An acoustic beacon stands upright in a notch at the corner of an underwater vehicle's foam float. This part holds it near its top; a lighter band steadies it lower down.

- The beacon is 62 mm across, 390 mm long and 2.05 kg. It slides in from above and must come out again for service.
- Its axis stands 90 mm from a flat foam face, which can take adhesive but no screws. That face ends 26 mm to one side of the axis; its last 5 mm are the edge of an ABS skin, glued on flush.
- A second foam face runs along one side, 39 mm from the axis. A screwdriver can reach in only from the side opposite.
- Height available on the beacon's body: 80 mm.
- Slamming in waves: reckon with four times the weight, all on this part.
- Exposure: sea water at 6,000 m, sun and frost on deck.
- Two a year.

Foam holds no screws, so the part is bonded. Its foot is 54 x 68 mm and overhangs the edge of the face by 1 mm. Four times the weight is 80 N; at 90 mm that is 7.2 N·m. A wave from the side is the worst, as it bends the joint across its width. Of that, 48 mm lie on foam; the skin's edge is left out of the sum. The joint's edge sees 7,200/(68 x 48²/6) = 7,200/26,100 = 0.28 MPa. Epoxy on roughened PVC holds a few MPa, so that is ample.

PVC doesn't corrode, bonds well and is soft enough not to mark the beacon. For two a year it is milled from a block. One outline, 68 mm high, makes ring, foot and ears together.

The ring is 7 mm thick. That puts its outside 38 mm from the axis, 1 mm clear of the second foam face. A 3 mm slit runs out between two ears, and one 4.8 mm tapping screw draws them shut. The near ear has a 5.5 mm clearance hole and the far one a 3.8 mm pilot, so the screw goes in from the open side. Fillets of 7.5 mm ease the corners where ears and foot meet the ring.

The model, in OpenSCAD:

```openscad
// Beacon collar.

$fn = 96;

CLEAR_5 = 5.5;
BEACON_D = 62;
COLLAR_WALL = 7;
COLLAR_W = 54;
COLLAR_H = 68;
COLLAR_EAR = 17;
COLLAR_CHEEK = 13;
COLLAR_SLIT = 3;
COLLAR_FILLET = 7.5;
BEACON_FOOT = 90;
eps = 0.01;

module collar_outline(d, foot) {
    outer = d / 2 + COLLAR_WALL;
    difference() {
        offset(r = -COLLAR_FILLET) offset(delta = COLLAR_FILLET) union() {
            circle(outer);
            translate([-foot, -COLLAR_W / 2]) square([foot, COLLAR_W]);
            translate([0, -COLLAR_CHEEK]) square([outer + COLLAR_EAR, 2 * COLLAR_CHEEK]);
        }
        circle(d / 2 + 0.02);
    }
}

// Cuts along -y from the given point.
module bore(at, d, depth) {
    translate(at) rotate([90, 0, 0])
        translate([0, 0, -eps]) cylinder(d = d, h = depth + 2 * eps);
}

module collar_bores(d, height) {
    bore([d / 2 + COLLAR_EAR, COLLAR_CHEEK, height / 2], CLEAR_5, COLLAR_CHEEK);
    bore([d / 2 + COLLAR_EAR, 0, height / 2], 3.8, COLLAR_CHEEK);
}

module collar(d, foot, height) {
    difference() {
        linear_extrude(height) collar_outline(d, foot);
        translate([0, -COLLAR_SLIT / 2, -eps]) cube([2 * d, COLLAR_SLIT, height + 2 * eps]);
        collar_bores(d, height);
    }
}

collar(BEACON_D, BEACON_FOOT, COLLAR_H);
```
